A robot's main toggle switch must stand upright at the edge of a wooden shelf, facing outward, and be held by a bolt that is already there. That M3 bolt lies 32 mm behind the front of the switch's panel and clamps a battery foot, 9 mm deep, whose underside has a slot 14.4 mm wide and 1 mm high to keep this part from turning. The switch has a 6 mm bush with a nut 8 mm across flats and a body 13 mm wide and 10 mm high behind the panel; the battery cradle's skirt hangs 19 mm above the shelf, a thumb may push with 10 N, and five are needed a year.

The slot under the battery foot is 1 mm high, so this is an angle of 1 mm sheet. I use 5052 aluminium, which folds at a radius of its own thickness without cracking. It is laser-cut flat, holes included, and bent once.

It is 14 mm wide, an easy fit in the 14.4 mm slot. The foot is 36.5 mm long and reaches 4.5 mm past its bolt hole, to the far edge of the battery foot, so the slot guides it over the full 9 mm.

The switch's 6.2 mm hole is 7.2 mm above the shelf. The body's underside is then at 2.2 mm, just clear of the bend, which ends at 2 mm. The leg stops at 13.5 mm. That covers the nut and leaves 5.5 mm under the skirt.

A thumb's 10 N acts 6.2 mm above the foot: 62 N mm over 2.3 mm³ is 27 MPa, far below what bends this alloy.

The part in CadQuery (millimetres):

```python
"""Switch bracket."""

import cadquery as cq

PLY = 4
SHEET = 1
M3_CLEAR = 3.4
TUBE = 12
BEAM_Z = 21
BEAM_TOP = BEAM_Z + TUBE / 2
PACKER_T = 4
RAIL_Y = TUBE + PACKER_T
SHELF_TOP = BEAM_TOP + PLY
PIER = (22, 9, 4)
SWITCH_Y, SWITCH_Z, SWITCH_PLATE_W, SWITCH_PLATE_TOP, SWITCH_BUSH = -48, 38.2, 14, 44.5, 6  # M6 toggle bush


def angle_section(t, foot, leg):
    """An angle bent at a radius of its thickness: the heel at the origin, the foot along +x, the leg along +z."""
    return (
        cq.Workplane("XZ")
        .moveTo(2 * t, 0)
        .lineTo(foot, 0)
        .lineTo(foot, t)
        .lineTo(2 * t, t)
        .tangentArcPoint((t, 2 * t), relative=False)
        .lineTo(t, leg)
        .lineTo(0, leg)
        .lineTo(0, 2 * t)
        .tangentArcPoint((2 * t, 0), relative=False)
        .close()
    )


def sheet_angle(t, foot, leg, width, foot_holes, leg_holes, leg_hole_d=M3_CLEAR):
    """Holes are (from the heel, across)."""
    angle = angle_section(t, foot, leg).extrude(width / 2, both=True)
    foot_drill = cq.Workplane("XY").pushPoints(foot_holes).circle(M3_CLEAR / 2).extrude(t)
    leg_drill = cq.Workplane("YZ").pushPoints([(y, z) for z, y in leg_holes]).circle(leg_hole_d / 2).extrude(t)
    return angle.cut(foot_drill).cut(leg_drill)


SWITCH_BRACKET = (SHEET, -SWITCH_Y - RAIL_Y + PIER[1] / 2, SWITCH_PLATE_TOP - SHELF_TOP, SWITCH_PLATE_W, [(-SWITCH_Y - RAIL_Y, 0)], [(SWITCH_Z - SHELF_TOP, 0)], SWITCH_BUSH + 0.2)

result = sheet_angle(*SWITCH_BRACKET)
```
